A servo drive sits on the inside of an aluminium panel that closes a hatch in a cast aluminium housing. This part seals the joint against carton dust and lets the drive's heat, about 40 W, pass from panel to casting. From the panel's centre, the panel measures 132 × 168 mm with 7 mm corners, and the hatch 106 × 142 mm with 10 mm corners. Six screws stand at x = ±60 and y = -78, 0 and 78 mm. They clamp through steel sleeves 6 mm across, which hold the panel 1 mm off the casting. We need 600 a year.

The joint has to conduct as well as seal. The frame between panel edge and hatch is 13 mm wide, about 7,000 mm² in all. Closed-cell foam at 0.04 W/m K would make that 1 mm joint 3.6 K/W, or over 140 K at 40 W. Silicone filled to 3 W/m K makes it 0.05 K/W, about 2 K.

I take 1.2 mm sheet. The sleeves stop the panel at 1 mm, so the sheet is squeezed by a sixth, however hard the screws are tightened. The six holes are 6 mm, close round the sleeves, and leave 3 mm of gasket outside them, 2.6 mm at the rounded corners, and 4 mm toward the hatch. Outline and opening follow the panel and the hatch. The part is flat, so one steel-rule die cuts it whole from sheet.

CAD program (CadQuery, mm):

```python
"""Panel gasket."""

import cadquery as cq

PAD_FREE = 1.2  # the panels' gaskets are of heat-conducting silicone, so that the casting takes the drives' heat
LIMITER = (6, 4.3)
PANEL_W = 132
PANEL_H = 168
PANEL_CORNER = 7
PANEL_PITCH = (120, 78)
HATCH_W, HATCH_H, HATCH_CORNER = 106, 142, 10
PANEL_SCREWS = [(i * PANEL_PITCH[0] / 2, j * PANEL_PITCH[1]) for i in (-1, 1) for j in (-1, 0, 1)]

hatch = cq.Workplane("XY").rect(HATCH_W, HATCH_H).extrude(PAD_FREE).edges("|Z").fillet(HATCH_CORNER)

gasket = (
    cq.Workplane("XY")
    .rect(PANEL_W, PANEL_H)
    .extrude(PAD_FREE)
    .edges("|Z")
    .fillet(PANEL_CORNER)
    .cut(hatch)
    .faces(">Z")
    .workplane(origin=(0, 0, 0))
    .pushPoints(PANEL_SCREWS)
    .hole(LIMITER[0])
)

result = gasket
```
